- Closes an opening in the roof of a robot's base and anchors the cable conduit that rises from it. It comes out upward for service, with a circuit board hanging below.
- Datum: conduit axis and the plate's underside; x runs rearward.
- Opening: 92 mm wide, from x -31 to x 24 and open at the rear, front corners 6.5 mm radius, 16 mm deep to a 4 mm ledge along each side.
- Screws: M4 x 25 through the base's 14 mm side walls, at x 3 and 18, 9.5 mm above the underside.
- Conduit fitting: M32 x 1.5 stud, 11 mm long, from above.
- Board bracket below: two M4 at x -10, y ±30, carrying under 1 kg.
- Cable-tie bracket below: two M3 at x 19.1, y ±19.1.
- It must be earthed through the base. 500 a year.

The plate needs threads in three directions, so it is milled from 6061-T6 bar. It fills the 16 mm depth, which takes the fitting's whole 11 mm stud and leaves 4.5 mm of metal above the side screws' threads.

It is 91.8 mm wide, 0.1 mm clear on each side, and 54.7 mm long. Its front corners have a 7 mm radius so that they clear the opening's 6.5 mm.

The side threads are 12.5 mm deep; the screws reach 11 mm in and stop well short of the conduit's thread. The bracket threads are blind, so they do not break the visible top. Flanks, underside and threads stay free of powder coat. The base is coated too, so the sides and ledges of its opening must be masked as well: only bare metal on bare metal earths the plate, and a coat there would use up most of the 0.1 mm.

The part in CadQuery (millimetres):

```python
"""Conduit plate."""

import math
import cadquery as cq

PITCH = {3: 0.5, 4: 0.7}  # ISO 261 coarse


def tapped(on, at, d, depth):
    """Blind tapped holes, sunk along the normal of the workplane, with the core drilled deeper."""
    thread = on.pushPoints(at).circle(d / 2).extrude(depth)
    core = on.pushPoints(at).circle((d - PITCH[d]) / 2).extrude(depth + 2 * PITCH[d])
    return thread.union(core)


def polar(radius, angle):
    return radius * math.cos(math.radians(angle)), radius * math.sin(math.radians(angle))


def both_sides(*points):
    return [(x, side * y) for x, y in points for side in (1, -1)]


TIE_SCREWS = both_sides(polar(54 / 2, 45))
BASE_REAR = 118
BASE_H = 197
CONDUIT_X = 94
FITTING_THREAD = 32
NOTCH_X = 63
NOTCH_W = 92
NOTCH_R = 6.5
CONDUIT_PLATE_T = 16
CONDUIT_PLATE_W, CONDUIT_PLATE_Z = NOTCH_W - 0.2, BASE_H - CONDUIT_PLATE_T
CONDUIT_PLATE_L = BASE_REAR - NOTCH_X - 0.3
SIDE_SCREW_X, SIDE_SCREW_Z = (97, 112), 190.5
SIDE_SCREWS = [(x - CONDUIT_X, SIDE_SCREW_Z - CONDUIT_PLATE_Z) for x in SIDE_SCREW_X]
BRACKET_SCREWS = both_sides((-10, 30))  # from the conduit's axis

underside = cq.Workplane("XY")
side = cq.Workplane("XZ", origin=(0, CONDUIT_PLATE_W / 2, 0))
side_taps = tapped(side, SIDE_SCREWS, 4, 12.5)

plate = (
    cq.Workplane("XY")
    .box(CONDUIT_PLATE_L, CONDUIT_PLATE_W, CONDUIT_PLATE_T, centered=(False, True, False))
    .translate((BASE_REAR - CONDUIT_X - 0.1 - CONDUIT_PLATE_L, 0, 0))
    .edges("|Z and <X")
    .fillet(NOTCH_R + 0.5)
    .faces(">Z")
    .workplane(origin=(0, 0, 0))
    .hole(FITTING_THREAD)
    .cut(tapped(underside, BRACKET_SCREWS, 4, 9.5))
    .cut(tapped(underside, TIE_SCREWS, 3, 11))
    .cut(side_taps)
    .cut(side_taps.mirror("XZ"))
)

result = plate
```
